Service staff reach the inside of this cabinet by taking off its sides, often with only 90 mm beside the machine for hand and driver. Design that side cover. Left and right openings are alike, 456 mm wide and 436 mm high, in a welded and painted tube frame. The cover should lie flush with the frame's outer plane.

In each corner of the opening a 6 mm round standoff with an M3 thread points outward. Its axis is 18 mm from both edges, and its end lies 1.2 mm behind the outer plane. It stands on a flat tab that fills the corner for 32 mm each way, 13.2 mm behind that plane.

The cabinet holds 220 V mains, so the cover must be earthed. A lead from an earth stud inside, with a 6.3 mm spade receptacle at its end, is there for it.

The cover carries no load except handling. It must come off and go back without adjustment. Air is dry, at 15 to 30 °C. We build 200 machines, so 400 covers a year.

With so little room beside the machine, the cover should come off straight outward with few screws. Four M3 screws from outside, one in each corner, do that.

The cover is a shallow pan, laser cut from 1.2 mm DC01, folded on four sides and powder coated. The sheet's thickness brings its face flush when it rests on the standoffs. The flanges stiffen it and close the view past its edges. They are 10 mm deep, which leaves 3.2 mm to the corner tabs; at 15 mm they would strike them before the cover was home.

At 455 x 435 mm it has 0.5 mm of gap all round. The holes are 4 mm for M3 screws, so the cover can shift by the same 0.5 mm each way and be centred in its opening.

The holes lie 210 and 200 mm from the centre lines, symmetrically, so one part fits both sides.

Through paint, the screws are no sure earth. The model shows only the folded sheet: before coating, a 6.3 x 0.8 mm weld tab must go on its inner face, on the upright centre line and 45 mm above the middle, and be masked from the powder. There it suits both sides. The earth lead is plugged on it before the cover goes back.

The model, in build123d:

```python
"""Side panel."""

from build123d import *

HANGING = (Align.CENTER, Align.CENTER, Align.MAX)


def grid(xs, ys):
    return [(x, y) for x in xs for y in ys]


def corners(x, y):
    return grid((-x, x), (-y, y))


DEPTH = 500
HEIGHT = 480
TUBE = 22
INNER_D = DEPTH - 2 * TUBE
INNER_H = HEIGHT - 2 * TUBE
SHEET, PANEL_GAP = 1.2, 0.5
COVER_DEPTH = 10
COVER_SCREW_INSET, COVER_HOLE = 18, 4
SIDE_HOLES = corners(INNER_D / 2 - COVER_SCREW_INSET, INNER_H / 2 - COVER_SCREW_INSET)


def spots(place, points, z=0):
    return [place * Pos(x, y, z) for x, y in points]


def holes(place, points, d, depth):
    """Holes that go in against the z of place."""
    with Locations(*spots(place, points)):
        Cylinder(d / 2, depth, align=HANGING, mode=Mode.SUBTRACT)


def folded(plane, points, t, length, r=None):
    """Sheet with square bends, its length centred on plane. The points follow one face; the metal lies to their left."""
    r = r or t
    path = [Vector(p) for p in points]
    ways = [(b - a).normalized() for a, b in zip(path, path[1:])]
    lefts = [Vector(-w.Y, w.X) * t for w in ways]
    back = [path[0] + lefts[0], *(p + a + b for p, a, b in zip(path[1:], lefts, lefts[1:])), path[-1] + lefts[-1]]
    with BuildSketch(plane) as section:
        Polygon(*path, *back[::-1], align=None)
        for k, (a, b) in enumerate(zip(ways, ways[1:]), 1):
            for corner, radius in zip((path[k], back[k]), (r + t, r) if a.cross(b).Z > 0 else (r, r + t)):
                fillet(section.vertices().sort_by_distance(corner)[0], radius)
    extrude(section.sketch, amount=length / 2, both=True)


def pan(w, h, depth):
    """A panel with its face at z = 0 and four flanges folded back; the corners are notched."""
    for plane, span, length in ((Plane.XZ, w, h), (Plane.YZ, h, w)):
        folded(plane, [(span / 2, -depth), (span / 2, 0), (-span / 2, 0), (-span / 2, -depth)], SHEET, length - 4 * SHEET)


with BuildPart() as panel:
    pan(INNER_D - 2 * PANEL_GAP, INNER_H - 2 * PANEL_GAP, COVER_DEPTH)
    holes(Pos(), SIDE_HOLES, COVER_HOLE, SHEET)

result = panel.part
```
